A 4 mm aluminium lid over a boat's electronics bay also serves as load deck and needs stiffening across its width. Three equal stiffeners are to be welded under it, each between two lengthwise members that are 25 mm deep and whose inner faces are 822 mm apart; each must carry 1.3 kN spread along it in the worst sea. The lid is lifted by hand, wiring begins about 80 mm below it, and 36 stiffeners are needed a year.

A shallow closed section suits a lid that has to be light and has little room beneath. I use 50 × 25 × 3 mm box section in 6061-T6, laid flat. It matches the depth of the lengthwise members, so the joints are flush, and it leaves about 55 mm above the wiring. Those members have 4 mm corner radii, which leave a groove up to 4 mm wide along the rib's lower edge for the weld to fill.

Each rib is sawn square to 822 mm. Without any help from the plate, the moment is 1,300 × 0.822 / 8 = 134 N m. With its rounded corners, the section modulus is about 3,050 mm³, so the stress is 44 MPa and the sag about 3.6 mm.

Welding both ends would trap air in the tube, and hot air would blow through the last of the weld. A 5 mm vent halfway along one narrow side lets it out.

The part in build123d (millimetres):

```python
"""Lid rib."""

from functools import cache
from math import cos, radians, sin
from build123d import *

SKIN = 3
LUG = 8
WALL = 3
CORNER = 4
TUBE = 50
WIDE = 100
FLAT = 25
VENT = 5
DECK_TOP = 1400
FRAME_TOP = DECK_TOP - SKIN
PLATE_HALF = 555
GASKET = 5
LID_SEAT = FRAME_TOP + GASKET
LID_PIN_Y = -290
LID_PIN_DROP = 36
LID_STRUT_FOOT = (-100, 1090)
BAY_HALF_W = PLATE_HALF - TUBE
BALL_HALF = 18
X = Vector(1, 0, 0)
Y = Vector(0, 1, 0)
FOOTED = (Align.CENTER, Align.CENTER, Align.MIN)
LID_STRUT_LOWER = Vector(BAY_HALF_W - BALL_HALF, *LID_STRUT_FOOT)
LID_STRUT_UPPER = Vector(LID_STRUT_LOWER.X, LID_PIN_Y, LID_SEAT - LID_PIN_DROP)
SIDE_RIB_X = LID_STRUT_UPPER.X - BALL_HALF - LUG - TUBE / 2


def peg(d, start, way, length, mode=Mode.ADD):
    """A round boss from start along way."""
    with Locations(Plane(origin=start, z_dir=way)):
        Cylinder(d / 2, length, align=FOOTED, mode=mode)


def bore(d, start, way, depth):
    peg(d, start, way, depth, Mode.SUBTRACT)


def mitred(section, length, start, end):
    """Stock from x = 0 to length; a mitre moves the cut along x with y."""
    extrude(section.moved(Pos(-WIDE, 0, 0)), amount=length + 2 * WIDE, dir=X)
    split(bisect_by=Plane(origin=(0, 0, 0), z_dir=(cos(radians(start)), -sin(radians(start)), 0)), keep=Keep.TOP)
    split(bisect_by=Plane(origin=(length, 0, 0), z_dir=(cos(radians(end)), -sin(radians(end)), 0)), keep=Keep.BOTTOM)


def box_tube(length, start=0, end=0, w=TUBE, h=TUBE, wall=WALL):
    with BuildSketch(Plane.YZ) as section:
        RectangleRounded(w, h, CORNER + wall - WALL)
        RectangleRounded(w - 2 * wall, h - 2 * wall, CORNER - WALL, mode=Mode.SUBTRACT)
    mitred(section.sketch, length, start, end)


def plain_tube(length, start=0, end=0, w=TUBE, h=TUBE, wall=WALL):
    """A tube with one vent hole, in its -y wall, for welding it shut."""
    with BuildPart() as p:
        box_tube(length, start, end, w, h, wall)
        bore(VENT, (length / 2, -w / 2, 0), Y, wall)
    return p.part


@cache
def make_lid_rib():
    return plain_tube(2 * SIDE_RIB_X - TUBE, h=FLAT)


result = make_lid_rib()
```
